At the back of a centrifuge's deck, the right-hand hinge of the lid needs a fixed part that holds its pin and its spring; 3,000 a year are wanted, and as many mirrored. Heights are from the deck's seat and x runs outward from the middle of the lid's two knuckles, which are 4.5 mm wide with a 7 mm gap between them: a solid pin, 4 mm across and 30 mm long, lies 12.7 mm up and must not turn or creep out, and the spring's coils, 9.8 mm across, surround it from x 8.4 to 19.4. The spring is slipped in from the back, and its fixed leg, 6 mm long, points backward over the pin and pushes up with as much as 215 N mm; a tug on the locked lid adds only 5 N. M3 screws come up through the 4.3 mm deck at x 0 and 14.5, and the part is in view and wiped with 70% ethanol.

The spring loads this part for as long as the machine exists, and a pressed pin strains its hole just as long. Plastic would slowly give way under both. Zinc holds, and die casting forms the small posts and the spring's pocket together, which pays at 3,000 of each hand. Nickel plating protects the visible faces.

One post, 6.2 mm wide at its top, stands between the knuckles. A second, 10 × 12 mm, stands 16.5 mm further out and supports the pin's end. A strip 2 mm thick joins them, so both 4 mm bores are drilled and reamed in one line and the pin is pressed in from outside. A bore left as drilled would be too wide to grip: the reamer must leave 3.988 to 4.000 mm (M7) for a pin of 4.004 to 4.012 mm (m6), which squeezes it by 0.004 to 0.024 mm. The reaming follows the plating, since 0.01 mm of nickel on its wall would narrow a finished bore by 0.02 mm.

The outer post is hollowed by a pocket 10 mm high, open toward the knuckle and the back. The spring slides in from behind, with 0.1 mm to spare above and below. Its leg bears under the pocket's roof with about 36 N (215 / 6). The pocket lies across the die's opening, so a slide forms it.

Two M3 threads, 5.7 mm deep, enter from below under the posts. An M3 × 10 screw with a 0.5 mm washer under the deck reaches 5.2 mm into them (10 - 4.3 - 0.5). The pocket's floor lies 7.7 mm up, over the outer thread. A tapping hole 8.5 mm deep, for 7 mm of thread, would break through it by 0.8 mm and raise a burr, and the coils pass only 0.1 mm above. Both holes therefore end at 6.7 mm, which leaves nearly 1 mm of floor. They need a flat-ended drill, since a common drill's point would go 0.75 mm deeper, and a bottoming tap.

The part in build123d (millimetres):

```python
"""Hinge block."""

from math import radians, tan
from build123d import *

DRAFT = 1
SEAT_Z = 193.3
LID_OPEN, HINGE_Y, HINGE_Z = 78, 104, 206
PIN_D = 4
POST_X = 45.5
POST_W = 6.2
POST_DEPTH = 10
END_POST_X = 62
END_POST_W = 10
END_POST_DEPTH = 12
HINGE_SCREWS = [(s * x, HINGE_Y) for s in (1, -1) for x in (POST_X, 60)]
LID_SPRINGS = {s: (1.2, 4.3, -1.25 * s, 8 * 360 - LID_OPEN, 6, 9) for s in (1, -1)}
UP = (Align.CENTER, Align.CENTER, Align.MIN)
CUT = Mode.SUBTRACT


def block(x, y, width, depth, tip, root, draft=DRAFT):
    """A rib or slot, width by depth at its tip, that widens toward its root."""
    grow = 2 * abs(root - tip) * tan(radians(draft))
    return Solid.make_loft([Pos(x, y, z) * Wire.make_rect(width + g, depth + g) for z, g in ((tip, 0), (root, grow))], ruled=True)


def spring_pocket(side):
    """In a hinge block's end post, open to the back and to the knuckle"""
    wire, coil, *_ = LID_SPRINGS[side]
    across = 2 * coil + wire + 0.2
    with BuildPart() as pocket:
        add(Rot(-90, 0, 0) * block(side * (END_POST_X - POST_X - 1.8), SEAT_Z - HINGE_Z, END_POST_W, across, -across / 2, 40, 0.5))
        fillet(pocket.edges().group_by(Axis.Y)[0].filter_by(Axis.X), coil)
    return pocket.part


side = 1
drilled = True

axis_z, span = HINGE_Z - SEAT_Z, END_POST_X - POST_X
with BuildPart() as hinge:
    with BuildPart() as post:
        add(block(0, 0, POST_W, POST_DEPTH - 0.6, axis_z + 5, 0, 0.6))
        fillet(post.edges().group_by(Axis.Z)[-1].filter_by(Axis.X), 4.5)
    with BuildPart() as end_post:
        add(block(side * span, 0, END_POST_W, END_POST_DEPTH, axis_z + 6.5, 0, 0.6))
        for y, radius in ((-1, 2.5), (1, 1.5)):
            fillet(end_post.edges().sort_by_distance((side * 40, y * 20, axis_z / 2))[0], radius)
        fillet(end_post.edges().group_by(Axis.Z)[-1], 1)
    add(block(side * span / 2, 0, span, POST_DEPTH - 1, 2, 0))
    add(spring_pocket(side), mode=CUT)
    if drilled:
        with Locations((0, 0, axis_z)):  # the pin goes in through the end post
            Cylinder(PIN_D / 2, 3 * span, rotation=(0, 90, 0), mode=CUT)
        with Locations([(side * (x - POST_X), 0) for x, _ in HINGE_SCREWS[:2]]):  # M3, flat-ended below the pocket's floor
            Cylinder(1.5, 5.7, align=UP, mode=CUT)
            Cylinder(1.25, 6.7, align=UP, mode=CUT)

result = hinge.part
```
